Inside each end of an incubator's foamed door, something solid must hold the hinge's bush. At the bottom it also holds the peg that stops the door. One piece should fit both ends. Sizes in mm from the pin's axis: x toward the hinge edge, y toward the cabinet.
- Acetal bush, 16.09 outside, at (0, 0).
- M8 peg at (−18, 0), its head under the door.
- Stop load: 100 N at the handle, 707 from the pin, so 3.9 kN at the peg.
- The piece lies on the door's end skin, 0.8 steel, and may be fixed to it up to 200 from the pin, but not over the bottom hinge. That reaches to x = −85, only 2 under the door, and an M6 button head stands 3.3 high.
- Room: skins at x = 19.2, y = −14.2 and y = 33.4, and a bevel across the corner where x + y = 38.8.
- Foam is poured around it.
- 800 a year.

The peg's 3.9 kN is a torque of 71 N·m that must pass from thin door skin into one small plate. What decides the size is the skin, not the plate. Two M6 screws at 95 and 175 mm from the pin, 80 apart, share it as a couple of 71,000/80 = 890 N. On 0.8 mm steel that is about 185 MPa of bearing; at half the spacing it would double, and could stretch the holes.

So the plate is long, 198 × 38 mm, and 12 thick, which gives the M8 peg one and a half diameters of thread. Aluminium 6061-T6 is enough, since bending beside the peg is only about 30 MPa.

Its corner stays 1.4 mm clear of the bevel. The outline is laser cut, the bush's seat is reamed to 16 for a press fit, and the other holes are tapped. At the top of the door the peg's hole stays empty.

The model, in OpenSCAD:

```openscad
// Door plate.

$fn = 96;

eps = 0.01;

BUSH_D = 16;
DOOR_PLATE = [198, 38, 12];
DOOR_PLATE_XY = [-87, 7];  // from the pin
DOOR_PLATE_HOLES = [-95, -175];  // from the pin
PEG_R = 18;
PEG_ANGLE = 180;
PEG_THREAD = 8;
PEG_XY = [PEG_R * cos(PEG_ANGLE), PEG_R * sin(PEG_ANGLE)];

module plate(size, r = 2) {
    linear_extrude(size[2])
        offset(r)
            square([size[0] - 2 * r, size[1] - 2 * r], center = true);
}

module hole(d) {
    translate([0, 0, -eps])
        cylinder(d = d, h = DOOR_PLATE[2] + 2 * eps);
}

difference() {
    translate(DOOR_PLATE_XY)
        plate(DOOR_PLATE);

    hole(BUSH_D);

    translate(PEG_XY)
        hole(PEG_THREAD);  // M8

    for (x = DOOR_PLATE_HOLES)
        translate([x, 0])
            hole(6);  // M6
}
```
